A stowed ramp slides under a deck, and a turning catch in front of its end keeps it in. The catch, 2.5 mm thick, needs a pivot to stand on. That pivot is fixed to the front face of a steel cross beam 20 mm high, a tube with 1.5 mm walls and corners rounded by 3 mm, with its centre 7.5 mm above the beam's lower edge.

The ramp's end stands 13 mm ahead of the beam's face, and the catch must just clear it. An M6 × 16 screw and a 0.5 mm spring washer hold the catch. Someone tugging the ramp pulls with 100 N, up to 22 mm off the pivot. That makes two pivots a machine, 300 a year.

The length decides how the catch works: 14 mm puts its back face 1 mm ahead of the ramp's end, close enough to block it and free enough to turn.

It is a plain sleeve turned from S235 bar and welded to the beam. With a 14 mm outside diameter it stays within the beam's 20 mm height, 0.5 mm above the lower edge. That leaves no room for a weld below: the face is flat only from 3 mm above that edge, and under the boss's lowest 2.5 mm it curves away, by 1.3 mm at the bottom. So the boss is welded round its top and sides, on the flat, and the top is where a tug tries to lift it. It is tapped M6 right through. The screw reaches 13 mm into it, two diameters, and ends 1 mm short of the beam, so it can't bottom before the washer is pressed. The tug of 100 N at 22 mm is only 2.2 N·m. Edges are broken by 0.5 mm at both ends.

CAD program (FreeCAD, mm):

```python
"""Catch boss."""

import FreeCAD as App
import Part
from FreeCAD import Vector

CATCH_BOSS = 14


def sleeve_profile(outside, bore, length, edge=0.5):
    r, b = outside / 2, bore / 2
    return [(b + edge, 0), (r - edge, 0), (r, edge), (r, length - edge), (r - edge, length), (b + edge, length), (b, length - edge), (b, edge)]


CATCH_BOSS_PROFILE = sleeve_profile(CATCH_BOSS, 6, CATCH_BOSS)

points = [Vector(x, 0, z) for x, z in CATCH_BOSS_PROFILE]
profile = Part.Face(Part.makePolygon(points + points[:1]))

result = profile.revolve(Vector(0, 0, 0), Vector(0, 0, 1), 360)
Part.show(result)
```
